Design the knife contact that carries 35 A between a sprung clip and the inside of a sand-filled fuse. The clip takes a knife 6 ± 0.2 mm thick and 15 mm high, pushed in edge first. The knife stands through a close slot in a 1.5 mm aluminium end plate and ends 16.7 mm from the plate's inner face. A copper tab, 6.9 mm wide and reaching from 1.1 to 4.9 mm to one side of the knife's centre, is spot-welded to its inner end. Before the plates go on, the contact must pass lengthwise through a cavity 14 mm wide that reaches 17.2 mm in front of the knife's centre and 9.3 mm behind it, with rear corners of 6.5 mm radius. In pulling, the plate pushes on the knife's edge with 125 N and the clip pries with 1.3 N·m. The tab may take none of this. The slot must stay shut to sand. Yearly need: 400,000.

Copper carries the current easily: 35 A over about 78 mm² is 0.45 A/mm². Silver plating keeps the contact faces from oxidising. At 400,000 a year the knife is extruded forward from a slug and its butt upset to a foot, which wastes far less copper than milling.

The entering edge tapers at 30° a side to a 1.5 mm nose, so that it opens the clip.

The foot is a 17 mm disc, 2.5 mm thick. It lies under the plate, covers the slot all round and gives the tab a flat weld face. Its sides are trimmed to 10 mm, since the full disc would not pass a 14 mm cavity.

After fitting, a notch struck in each flank drives a bead down onto the plate, 6 mm long and 0.5 mm wide. Foot and beads clamp the plate between them, so the prying moment goes into the plate and not into the tab.

The model, in FreeCAD:

```python
"""Blade. Its foot lies flat under the end plate and covers the slot; two opposed chisels stake it from outside."""

import math

import FreeCAD as App
import Part
from FreeCAD import Vector

LENGTH = 78.5
BLADE_T, BLADE_W = 6, 15
BLADE_FRONT_R, BLADE_FLANK_R, BLADE_NOSE_R, LEAD_ANGLE = 2.8, 8, 1.5, 30
FOOT_D, FOOT_W, FOOT_T = 17, 10, 2.5
STAKE_L, STAKE_W, STAKE_H, STAKE_Y = 6, 0.5, 0.4, -1.5  # a bead on each flank, driven down onto the plate
BODY_H = 43.5
PLATE_T = 1.5
GASKET_T = 0.8
MID = LENGTH / 2
BODY_TOP = BODY_H / 2  # this and the next heights count from the middle
PLATE_Z = BODY_TOP + GASKET_T
BLADE_L = MID - PLATE_Z


def mirrored(half):
    """Corners (x, y, radius) of a whole outline from those of its right half."""
    return half + [(-x, y, r) for x, y, r in reversed(half) if x]


def rounded(corners):
    """A face through corners (x, y, radius)."""
    points = [Vector(x, y, 0) for x, y, r in corners]
    arcs = []
    for i, (x, y, r) in enumerate(corners):
        corner = points[i]
        back = (points[i - 1] - corner).normalize()
        ahead = (points[(i + 1) % len(points)] - corner).normalize()
        inward = (back + ahead).normalize()
        angle = back.getAngle(ahead) / 2
        setback = r / math.tan(angle)
        middle = corner + inward * (r / math.sin(angle) - r)
        arcs.append((corner + back * setback, middle, corner + ahead * setback))
    edges = []
    for i, (start, middle, end) in enumerate(arcs):
        edges.append(Part.Arc(start, middle, end).toShape())
        edges.append(Part.LineSegment(end, arcs[(i + 1) % len(arcs)][0]).toShape())
    return Part.Face(Part.Wire(edges))


def blade_outline():
    """The blade's section: round in front, tapered behind to open the jaws."""
    half = BLADE_T / 2
    apex = BLADE_W / 2 - BLADE_NOSE_R + BLADE_NOSE_R / math.sin(math.radians(LEAD_ANGLE))
    flank = apex - half / math.tan(math.radians(LEAD_ANGLE))
    return mirrored([(half, -BLADE_W / 2, BLADE_FRONT_R), (half, flank, BLADE_FLANK_R), (0, apex, BLADE_NOSE_R)])


def blade_foot():
    """The blade's foot: a disc, trimmed on both sides to pass through the cavity."""
    disc = Part.makeCylinder(FOOT_D / 2, FOOT_T, Vector(0, 0, -FOOT_T))
    return disc.common(Part.makeBox(FOOT_W, 2 * FOOT_D, FOOT_T, Vector(-FOOT_W / 2, -FOOT_D, -FOOT_T)))


staked = True

blade = rounded(blade_outline()).extrude(Vector(0, 0, BLADE_L))
blade = blade.fuse(blade_foot())
if staked:
    # On each flank the metal of a notch becomes the bead below it
    x, y, z = BLADE_T / 2, STAKE_Y - STAKE_L / 2, PLATE_T + STAKE_H
    for side in (1, -1):
        for way in (1, -1):
            corners = [(x, z), (x, z - way * STAKE_H), (x + way * STAKE_W, z - way * STAKE_H), (x, z)]
            profile = Part.makePolygon([Vector(side * px, y, pz) for px, pz in corners])
            wedge = Part.Face(profile).extrude(Vector(0, STAKE_L, 0))
            blade = blade.fuse(wedge) if way > 0 else blade.cut(wedge)

result = blade.removeSplitter()
Part.show(result)
```
